To aim a film lamp, the user needs something to hold at its back. The lamp's rear cap is flat there, with a round exhaust grille of 66 mm radius on the beam axis; warm air from a fan must still get out. Four M4 × 30 screws at 72.5 mm to each side and 22 mm above and below the axis hold the cap, and can hold this part too. Their threads start 12 mm in front of the cap's rear face. At both sides the part meets trim rails, 60 mm high, whose outer faces are 87 mm from the axis. The yoke's crossbar swings past behind, so nothing may stand more than 20 mm off the cap, and in the middle only 11 mm, where the head of the yoke's screw passes when the lamp is slid fully back for balance. Expect a 50 N push or pull in the middle. The lamp isn't carried by it. Annual quantity is 3,000.

With 20 mm of room, fingers can't go round any handle here, so I make a bridge that is held by its edges. It stands 18 mm deep, spans the full 174 mm between the rails' outer faces, and narrows from 60 mm high at the ends to 34 in the middle, which uncovers more of the grille.

In the middle that is 7 mm deeper than the yoke's present arms allow: with the lamp slid fully back, the bridge's rear edge swings almost 200 mm from the tilt axis and strikes the head of the yoke's screw, whose top lies at 194. A shallower bridge alone wouldn't free the lamp, for the cap's own upper rim swings at 205.5 mm and strikes the head too. So I've asked the yoke's designer for arms 14 mm longer. They put the top of the head at 208 mm, where the rim passes it with 2.5 mm to spare and the bridge with 8; the 11 mm of room in the middle becomes 25, where a grip 10 mm thick would still leave only 15 for the fingers. The bridge is drawn for these arms, and mustn't be fitted with the shorter ones.

It is injection moulded in glass-filled nylon as an open channel with 2.5 mm walls. Over the grille its rims are cut back to leave an 8 mm gap for the air. A 50 N push on the 145 mm between the screws bends the middle with about 15 MPa, which this nylon carries easily.

Bosses seat the screw heads 10 mm behind the cap, so 8 mm of each screw reaches its thread. The heads lie sunk in the bosses, out of the hand's way. All walls and bosses have draft.

CAD program (FreeCAD, mm):

```python
"""Rear handle. Lies close over the grille, and is held by its edges to aim the lamp, which is carried by its yoke.

x runs forward along the beam axis, and the cap's rear face lies at x = -140.
"""

from math import atan2, radians, sin, tan
import FreeCAD as App
import Part
from FreeCAD import Vector

WALL = 2.5
PORTS = [(y, z) for y in (-72.5, 72.5) for z in (-22, 22)]
RAIL_Y, RAIL_H = 87, 60
REAR_X = -140
HANDLE_X, HANDLE_WAIST, HANDLE_SEAT = -158, 34, -150
X = Vector(1, 0, 0)


def post(at, along, d, length, draft):
    """A round boss or hole that narrows by its draft."""
    return Part.makeCone(d / 2, d / 2 - length * tan(radians(draft)), length, Vector(*at), along)


def mirrored(half):
    return [(x, -y) for x, y in half] + half[::-1]


def rounded_wire(points, radii):
    """A closed wire through the points, with each corner rounded to its radius."""
    arcs = []
    for i, (p, r) in enumerate(zip(points, radii)):
        a = (points[i - 1] - p).normalize()
        b = (points[(i + 1) % len(points)] - p).normalize()
        half_angle = a.getAngle(b) / 2
        reach = r / tan(half_angle)
        middle = p + (a + b).normalize() * (r / sin(half_angle) - r)
        arcs.append(Part.Arc(p + a * reach, middle, p + b * reach))
    edges = []
    for arc, following in zip(arcs, arcs[1:] + arcs[:1]):
        edges.append(arc.toShape())
        edges.append(Part.LineSegment(arc.EndPoint, following.StartPoint).toShape())
    return Part.Wire(edges)


def handle_outline(x, inset, draft=0):
    """The outline at an inset, narrowed evenly all round by the draft."""
    slope = atan2((RAIL_H - HANDLE_WAIST) / 2, 64 - 44)
    shift = inset / 3 + draft * tan(slope / 2)
    edge = inset + draft
    half = [(RAIL_Y - edge, RAIL_H / 2 - edge), (64 + shift, RAIL_H / 2 - edge), (44 + shift, HANDLE_WAIST / 2 - edge)]
    points = mirrored([(-y, z) for y, z in half] + half[::-1])
    radii = [25 + edge if abs(y) < 50 else 4.5 - edge for y, z in points]
    return rounded_wire([Vector(x, y, z) for y, z in points], radii)


def handle_block(inset, depth):
    """A solid on the outline that narrows by 2 degrees towards the back."""
    front = handle_outline(REAR_X, inset)
    back = handle_outline(REAR_X - depth, inset, depth * tan(radians(2)))
    return Part.makeLoft([front, back], True, True)


def handle_room():
    profile = mirrored([(REAR_X, 64), (REAR_X - 8, 54)])
    points = [Vector(x, y, -RAIL_H) for x, y in profile]
    gap = Part.Face(Part.makePolygon(points + points[:1])).extrude(Vector(0, 0, 2 * RAIL_H))  # gap over the grille
    return handle_block(WALL, REAR_X - HANDLE_X - WALL).fuse(gap)


handle = handle_block(0, REAR_X - HANDLE_X)
back_face = min(handle.Faces, key=lambda face: face.CenterOfMass.x)
handle = handle.makeFillet(3, back_face.Edges)
handle = handle.cut(handle_room())
for y, z in PORTS:
    handle = (
        handle
        .fuse(post((HANDLE_X + 2, y, z), X, 12.4, HANDLE_SEAT - HANDLE_X + 0.5, 1))
        .fuse(post((HANDLE_SEAT, y, z), X, 9, REAR_X - HANDLE_SEAT, 1.5))
        .cut(post((HANDLE_X, y, z), X, 7.8, HANDLE_SEAT - HANDLE_X, 1))
        .cut(post((REAR_X, y, z), -X, 4.8, REAR_X - HANDLE_SEAT, 1))
    )

result = handle
Part.show(result)
```
